Please design the cover of the measuring tank, a one-litre water tank on a sampling drone. It carries the sensors and closes the tank.

From the tank's centre, in millimetres: the tank's top is 93 × 144 with 12 mm corners. It has pilot holes for 2.9 mm tapping screws at (±41, ±18), (±41, ±54) and (±18, ±66.5). A white silicone gasket lies between, 1.2 thick when pressed. It covers the tank's whole top, with holes only for the screws and the threads below.

Four probes with M16 threads hang at (±16, ±46). A level sensor at (14, 0) and two hose elbows at (−20, 16) and (−20, −8) have M8 threads. All threads are 11 long below the fitting's seat. Their nuts go under the gasket and are up to 5 thick, and 22 (M16) and 13 (M8) across flats.

If the vent chokes, the pump can raise 0.1 bar. Users want to see the water without opening the tank. Three are needed a year.

Seeing the water calls for a clear sheet, and a flat plate with holes needs only a laser. I use 3 mm acrylic, cut to the tank's own outline.

The clear sheet alone doesn't show the water: the white gasket under it hides all of it. So I ask the gasket's designer to cut a window of 30 × 16 mm in it, centred at (16, −20). That leaves at least 4 mm of gasket beside every nut, and the rim stays whole. The cover suits it, with clear sheet and no hole above the window. With a gasket that lacks the window, users can't see the water.

The threads set the upper limit on thickness: 3 mm of cover, 1.2 mm of gasket and a 5 mm nut take 9.2 of the 11 mm. Pressure sets the lower. At 0.1 bar the plate is pushed up with 0.01 × 93 × 144 = 134 N, or 11 N a screw. Between screw rows 82 mm apart, the bending stress is about 0.52 × 0.01 × 82² / 3² = 4 MPa, and perhaps three times that beside a hole. Acrylic carries this.

The fittings' holes are 16.4 and 8.4 mm, 0.4 mm over their threads, so that nothing wedges and cracks the sheet. The nuts draw the gasket up against the cover and seal that gap. The twelve screw holes are 3.4 mm, for the same freedom round 2.9 mm screws.

The model, in CadQuery:

```python
"""Probe cover. For the front tank, in which all four probes read the same water."""

import cadquery as cq

M3_HOLE = 3.4
TANK_W = 93
TANK_L = 144
TANK_R = 12
TANK_EDGE = 5.5
TANK_PITCH = 36
COVER_T = 3
STEM_PLAY = 0.4
PROBE_THREAD = 16
STEM_D = 8
PROBE_X, PROBE_Y, LEVEL_AT, INLET_AT, VENT_AT = 16, 46, (14, 0), (-20, 16), (-20, -8)
CORNERS = [(1, -1), (1, 1), (-1, -1), (-1, 1)]


def four(x, y):
    return [(sx * x, sy * y) for sx, sy in CORNERS]


PROBES_AT = four(PROBE_X, PROBE_Y)
TANK_SCREWS = [
    *four(TANK_W / 2 - TANK_EDGE, TANK_PITCH / 2),
    *four(TANK_W / 2 - TANK_EDGE, 1.5 * TANK_PITCH),
    *four(TANK_PITCH / 2, TANK_L / 2 - TANK_EDGE),
]

top = (
    cq.Workplane("XY")
    .rect(TANK_W, TANK_L)
    .extrude(COVER_T)
    .edges("|Z")
    .fillet(TANK_R)
    .faces(">Z")
    .workplane(origin=(0, 0, 0))
    .pushPoints(PROBES_AT)
    .hole(PROBE_THREAD + STEM_PLAY)
    .pushPoints([LEVEL_AT, INLET_AT, VENT_AT])
    .hole(STEM_D + STEM_PLAY)
    .pushPoints(TANK_SCREWS)
    .hole(M3_HOLE)
)

result = top
```
